- Protects the floor from the steel skirt of a water tank, and the skirt from the floor.
- Datum: the floor, on the tank's axis.
- Skirt: a plain upright ring, 224 mm inside and 1.5 mm thick. Its lower edge is 4 mm above the floor, and its sides are free up to 52 mm.
- The foot must stay on when the tank is lifted or dragged.
- Load: 235 N standing, plus knocks when it is set down.
- Wet floors and cleaning agents; no marks on the floor.
- The tank's footprint may not exceed 260 mm.
- 3,000 are needed a year.

Wet floors and knocks call for rubber, and EPDM stands water and cleaners. Black rubber can mark a light floor, so that is to be tested. I mould it by compression as one ring of U section, 10.5 mm wide and 22 mm high, with its groove open upward so that it leaves the mould in a straight pull.

The groove is 1.9 mm wide, which leaves 0.2 mm a side for glue on the 1.5 mm skirt. It is 18 mm deep, enough bond to hold when the tank is dragged, and a 45° lead-in guides the edge in. Each wall is 4.3 mm and the sole 4 mm, nearly even, so the rubber cures evenly.

The lower edges are rounded 3 mm. The flat that remains is 4.5 mm wide, and 235 N on it is only 0.07 MPa. The outside diameter is 236 mm.

The model, in FreeCAD:

```python
"""Foot ring."""

import FreeCAD as App
import Part
from FreeCAD import Vector

RING_R, RING_T = 112, 1.5  # the skirt's inside radius and thickness
FOOT_W, FOOT_H, FOOT_SOLE, FOOT_R = 10.5, 22, 4, 3
FOOT_GROOVE, FOOT_LEAD = RING_T + 0.4, 1  # room for the glue, and a lead-in
RING_MID = RING_R + RING_T / 2


def foot_groove():
    half = FOOT_GROOVE / 2
    points = [
        Vector(RING_MID - half, 0, FOOT_SOLE),
        Vector(RING_MID + half, 0, FOOT_SOLE),
        Vector(RING_MID + half, 0, FOOT_H - FOOT_LEAD),
        Vector(RING_MID + half + FOOT_LEAD, 0, FOOT_H),
        Vector(RING_MID - half - FOOT_LEAD, 0, FOOT_H),
        Vector(RING_MID - half, 0, FOOT_H - FOOT_LEAD),
    ]
    profile = Part.Face(Part.makePolygon(points + points[:1]))
    return profile.revolve(Vector(0, 0, 0), Vector(0, 0, 1), 360)


def edges_at(shape, z):
    return [e for e in shape.Edges if abs(e.CenterOfMass.z - z) < 1e-4]


ring = Part.makeCylinder(RING_MID + FOOT_W / 2, FOOT_H).cut(
    Part.makeCylinder(RING_MID - FOOT_W / 2, FOOT_H)
)
ring = ring.makeFillet(FOOT_R, edges_at(ring, 0))
ring = ring.makeFillet(FOOT_R / 2, edges_at(ring, FOOT_H))
ring = ring.cut(foot_groove())

result = ring
Part.show(result)
```
